Fan rotor shaft, 500,000 a year. Datum: its end at the rotor's nose.

From 0 to 7 it is held in a brass bush with a 3.97 H7 bore, and must stay tight when warm. Two ball bearings of 4 mm bore have their inner rings from 11.5 to 15.5 and from 28 to 32. A spring preloads them with about 5 N, so both rings must be free to slide on the shaft. An E-clip, DIN 6799 size 3.2, 0.6 thick, bears on the outer face of the second ring and takes this force plus about 3 N of blade thrust.

A film label lies at 34.8, and the rotor can be pushed 0.5 toward it. The rotor weighs about 110 g and runs at 6,000 rpm. Motor torque does not pass through the shaft.

The same shaft must be tight in the bush and loose in the bearings. Steps could do that, but a single diameter can be ground centreless, which is quick and keeps the whole length true. At 3.99 mm it is 0.02 tight in the nominal bush bore and 0.01 loose in the nominal bearings. That leaves little room for error, so the diameter is held within 0.002.

Stainless 420 is turned, hardened and then ground; it resists wear under the sliding rings and needs no plating.

The groove is 3.2 in diameter and 0.65 wide for the 0.6 clip. It lies from 31.95 to 32.6, so the clip can bear on the ring at 32. The shaft runs on to 34, leaving 1.4 mm of metal beyond the groove, chamfer included. It still clears the label by 0.3 mm with the rotor pushed in. Chamfers of 0.3 at both ends help it into the bush and bearings.

CAD program (CadQuery, mm):

```python
"""Shaft. Pressed through the bush until it meets the anvil under the rivet head. A slip fit in both bearings, so that the spring preloads them. The end at the rotor's nose, the brief's 0, lies at z = 3 here."""

import cadquery as cq

yoke_z = 3.5
bush_head = (8.2, 0.5)
shaft_d = 4
shaft_play = 0.01
shaft_top = 37
clip_groove = 3.2
clip_t = 0.6
groove_w = 0.65
tube_top = 35
lead_in = 0.3
shaft_z = yoke_z - bush_head[1]


def ring(outer_d, inner_d, height):
    return cq.Workplane("XY").circle(outer_d / 2).circle(inner_d / 2).extrude(height)


shaft = (
    cq.Workplane("XY", origin=(0, 0, shaft_z))
    .circle((shaft_d - shaft_play) / 2)
    .extrude(shaft_top - shaft_z)
    .faces("<Z or >Z")
    .edges()
    .chamfer(lead_in)
    .cut(
        ring(2 * shaft_d, clip_groove, groove_w).translate(
            (0, 0, tube_top + clip_t - groove_w)
        )
    )
)

result = shaft
```
